An indoor robot arm needs a base between its round foot and a steel table, 80 a year, weighing no more than 7 kg. From the centre of the base, with x toward the arm's supply plug, the table has M8 threads at (±140, ±140) mm and comes with M8 × 30 bolts and 1.6 mm washers, which must enter it by at least 9 mm; the foot is 150 mm across, is held by M5 × 16 screws that reach 11 mm below its underside, at radius 69.5 mm and angles of 60, 120, 180, 240 and 300°, and is located by two 4 × 12 mm dowels at radius 68 mm, at 90 and 270°, half sunk in each piece. The arm tilts the base with up to 176 N m and twists it with as much.

The bolts set the greatest thickness: 30 − 1.6 − 9 = 19.4 mm. The foot's screws set the least, since they need blind threads deeper than 11 mm. I take 18 mm. The M5 threads are 12.5 mm deep, and the drill's point still leaves about 3 mm below, so the underside stays closed.

At 350 × 350 mm, which leaves 35 mm from bolt centre to edge, aluminium 6061-T6 weighs 0.35 × 0.35 × 0.018 × 2,700 = 5.95 kg. Steel would weigh 17 kg.

The load is small for the bolts: 176 N m over 280 mm, shared by two, is 314 N each. Their holes are 9 mm, for tables that are drilled a little off.

The plate is sawn, faced on both sides, milled round and drilled. The dowel holes are reamed 0.02 mm under size and 6 mm deep, so that the dowels stay in the plate when the arm is lifted off. The top edges get a 0.5 mm chamfer.

The model, in build123d:

```python
"""Mounting plate."""

import math
from collections import namedtuple
from build123d import *

LEAD = 0.5
PITCH = {2: 0.4, 2.5: 0.45, 3: 0.5, 4: 0.7, 5: 0.8, 6: 1}
CLEAR = {2: 2.3, 2.5: 2.8, 3: 3.4, 4: 4.5, 5: 5.5, 6: 6.6, 8: 9}
PIN_GRIP = 0.02  # a dowel's hole is reamed so much under size
DRILL_POINT = 140
Holes = namedtuple("Holes", "d spots z way depth kind blind head", defaults=("drill", False, ()))


def polar(r, angle):
    return r * math.cos(math.radians(angle)), r * math.sin(math.radians(angle))


def circle(r, count, start=0):
    return [polar(r, start + 360 * k / count) for k in range(count)]


def corners(x, y):
    return [(x, y), (-x, y), (-x, -y), (x, -y)]


PLATE_W, PLATE_T, PLATE_BOLTS_AT = 350, 18, 140
BOLT_D = 8
FOOT_SPOTS = circle(69.5, 6)[1:]
PLATE_TAPS = Holes(5, FOOT_SPOTS, PLATE_T, 1, 12.5, "tap", True)
PLATE_HOLES = Holes(CLEAR[BOLT_D], corners(PLATE_BOLTS_AT, PLATE_BOLTS_AT), PLATE_T, 1, PLATE_T)
FOOT_PIN_D, FOOT_PIN_L, FOOT_PIN_SPOTS = 4, 12, circle(68, 2, 90)
PLATE_PINS = Holes(FOOT_PIN_D - PIN_GRIP, FOOT_PIN_SPOTS, PLATE_T, 1, FOOT_PIN_L / 2, "ream", True)


def chamfered(outline):
    """The corners of an outline, each chamfer as two."""
    points = []
    for before, corner, after in zip(outline[-1:] + outline, outline, outline[1:] + outline):
        if len(corner) == 2:
            points.append(corner)
        else:
            for other in (before, after):
                share = corner[2] / math.dist(corner[:2], other[:2])
                points.append((corner[0] + (other[0] - corner[0]) * share, corner[1] + (other[1] - corner[1]) * share))
    return points


def section(outline):
    with BuildSketch(Plane.XZ) as half:
        with BuildLine():
            Polyline(*chamfered(outline), close=True)
        make_face()
    return half.sketch


def mouths(holes, on=Location()):
    return [on * Location(Plane((x, y, holes.z), z_dir=(0, 0, holes.way) if holes.way else (x, y, 0))) for x, y in holes.spots]


def pilot(holes):
    """Diameter and depth of the drill that goes before a tap or reamer."""
    if holes.kind == "tap":
        return holes.d - PITCH[holes.d], holes.depth + 2 * PITCH[holes.d]
    return round(holes.d - 0.21, 1), holes.depth + 0.6


def drill(*patterns, on=Location()):
    """Cuts sets of holes in the piece that is being built; a blind one ends in its drill's point."""
    for holes in patterns:
        with Locations(*mouths(holes, on)):
            if len(holes.head) == 2:
                CounterBoreHole(holes.d / 2, holes.head[0] / 2, holes.head[1], holes.depth)
            elif holes.head:
                CounterSinkHole(holes.d / 2, holes.head[0] / 2, holes.depth, 90)
            else:
                Hole(holes.d / 2, holes.depth)
            if holes.blind:
                d, depth = pilot(holes)
                add(drill_point(d, depth), mode=Mode.SUBTRACT)


def drill_point(d, depth):
    with BuildPart() as point:
        revolve(section([(0, 0), (d / 2, 0), (d / 2, -depth), (0, -depth - d / 2 / math.tan(math.radians(DRILL_POINT / 2)))]), Axis.Z)
    return point.part


with BuildPart() as plate:
    with BuildSketch():
        Rectangle(PLATE_W, PLATE_W)
    extrude(amount=PLATE_T)
    chamfer(plate.edges().group_by(Axis.Z)[-1], LEAD)
    drill(PLATE_HOLES, PLATE_TAPS, PLATE_PINS)

result = plate.part
```
